- Presses up the upper run of a roller chain inside a vehicle's dry hull. That run is slack in one direction of travel and taut in the other.
- Chain: ISO 606 05B, 5 mm rollers, 3 mm between the inner plates; the plates reach 1 mm below the rollers.
- Sits on a fixed steel stud, 10 mm in diameter and 25 mm long.
- The chain runs in one of two lanes, centred 6.4 or 19.4 mm from the stud's seat. One part must serve both.
- The rollers' underside is 10 mm from the stud's axis.
- Up to 290 N at 36 mm/s, in either direction, with grease.
- 40 a year.

At 36 mm/s a sliding rider is enough, so it needs no bearing. Acetal slides well on steel rollers and wears before the chain does.

A ridge 20 mm across and 2.8 mm wide enters the 3 mm between the plates and carries the rollers. Beside it the hub drops to 14 mm, so the plates, which hang 1 mm lower, clear it by 2 mm.

The length answers the two lanes. At 25.8 mm, the sum of 6.4 and 19.4, the ridge moves from one lane to the other when the part is turned end for end.

The bore is 9.94 mm, a press fit on the stud along its whole length, and the hub's wall is 2 mm. The part is bored, turned and parted from bar, and the long hub is turned in a second chucking.

CAD program (build123d, mm):

```python
"""Chain rider."""

from build123d import *

HULL_Y = 116
LANE = 13
INNER_BEARING = -15
TOOTH_WIDTH = 2.8
RIDER_D = 20
RIDER_HUB = 14
RIDER_STUD = (10, 25)
RIDER_Y = 62
RIDER_PLATE = 8
CHAIN_YS = [HULL_Y + INNER_BEARING + TOOTH_WIDTH / 2 - k * LANE for k in (2, 1)]
RIDGE = [y - RIDER_Y - RIDER_PLATE for y in CHAIN_YS]  # turned end for end, a rider has its ridge in the other chain's lane
CHAIN_RIDER = [(RIDER_STUD[0] - 0.06, 0, 0.5), (RIDER_HUB, 0, 0.5), (RIDER_HUB, RIDGE[0] - TOOTH_WIDTH / 2), (RIDER_D, RIDGE[0] - TOOTH_WIDTH / 2, 0.5), (RIDER_D, RIDGE[0] + TOOTH_WIDTH / 2, 0.5),
               (RIDER_HUB, RIDGE[0] + TOOTH_WIDTH / 2), (RIDER_HUB, sum(RIDGE), 0.5), (RIDER_STUD[0] - 0.06, sum(RIDGE), 0.5)]


def chamfered(corners):
    """The corners of a half section as points of the XZ plane, chamfers cut."""
    spots, points = [Vector(c[0] / 2, 0, c[1]) for c in corners], []
    for k, corner in enumerate(corners):
        near = (spots[k - 1], spots[(k + 1) % len(spots)])
        points += [spots[k] + (p - spots[k]).normalized() * corner[2] for p in near] if len(corner) > 2 else [spots[k]]
    return points


def half_section(corners):
    return Face(Wire.make_polygon(chamfered(corners)))


corners = CHAIN_RIDER

with BuildPart() as piece:
    revolve(half_section(corners), Axis.Z)

result = piece.part
```
